A forklift's steered axle carries two free-running wheels, and each needs a hub; that is 240 hubs a year. All distances run outward along the axle from the truck's middle.

- The axle's collar ends at 58 mm.
- Taper roller bearing 30212 (110 mm outside) sits from 78 to 101.75 mm, and 30210 (90 mm outside) from 178 to 199.75 mm. Their cups seat against shoulders at 101.75 and 178 mm.
- A shaft seal 70 x 110 x 12 lies from 64 to 76 mm. An end cover of 90 mm closes the outside and ends at 223 mm.
- The wheel's disc, 12 mm thick, seats at 150 mm. It has a 125.1 mm bore and six M12 bolts on a 165 mm circle.

The tyre's middle is also at 150 mm. The wheel carries 13.5 kN, or 27 kN when a floor joint lifts its partner, at up to 133 rpm. Floors are wet.

The wheel's load falls at 150 mm, between the two bearings, so the hub is a short tube with a flange at that place.

Turned from 200 mm bar, it would start at about 40 kg and end at 10 kg. At 240 a year a simple pattern pays. I choose ductile iron, sand cast and turned in two chuckings.

The inner bore is 110 mm and takes both seal and cup; the outer one is 90 mm and takes cup and cover. Both are turned to P7, because the cups turn with the wheel under a fixed load and would creep in a loose seat. Shoulders 5 mm high locate the cups, and the bore between them stays conical.

The flange is 200 mm across and 20 mm thick, so the M12 threads run through it. Outside it, a 124.9 mm spigot centres the wheel with 0.2 mm of play. The inner end starts at 62 mm, 4 mm clear of the axle's collar.

The model, in CadQuery:

```python
"""Rear hub."""

import cadquery as cq

BEARINGS = {  # ISO 355: bore, outside, widths in all, of cone and of cup, their corners; rollers: size, number, two angles, apex and distance from it
    30216: (80, 140, 28.25, 26, 22, 2.5, 2, 14.1, 21, 15.996, 14.195, -202.961, 224.28), 30214: (70, 125, 26.25, 24, 21, 2, 1.5, 12.9, 20, 15.996, 14.144, -179.922, 199.5),
    30212: (60, 110, 23.75, 22, 19, 2, 1.5, 11.8, 19, 14.931, 13.126, -170.172, 187.151), 30210: (50, 90, 21.75, 20, 17, 1.5, 1.5, 9.4, 20, 15.996, 14.12, -127.99, 143.474)}
INNER_CONE_Y = 78
OUTER_CUP_Y = 178
INNER_CUP_Y = INNER_CONE_Y + BEARINGS[30212][2]
HUB_Y = 62
HUB_END = 224
HUB_FLANGE = (130, 150)
HUB_BOLT_R = 82.5
HUB_PROFILE = [(56, HUB_Y), (67.5, HUB_Y), (67.5, HUB_FLANGE[0]), (100, HUB_FLANGE[0]), (100, HUB_FLANGE[1]), (62.45, HUB_FLANGE[1]), (62.45, HUB_END - 1), (61.45, HUB_END),
               (46, HUB_END), (44.975, HUB_END - 1), (44.975, OUTER_CUP_Y), (40, OUTER_CUP_Y), (50, INNER_CUP_Y), (54.975, INNER_CUP_Y), (54.975, HUB_Y + 1)]  # seats P7

result = (
    cq.Workplane("XZ")
    .polyline(HUB_PROFILE)
    .close()
    .revolve(360, (0, 0, 0), (0, 1, 0))
    .copyWorkplane(cq.Workplane("XY", origin=(0, 0, HUB_FLANGE[1])))
    .polarArray(HUB_BOLT_R, 0, 360, 6)
    .hole(12, HUB_FLANGE[1] - HUB_FLANGE[0])
)
```
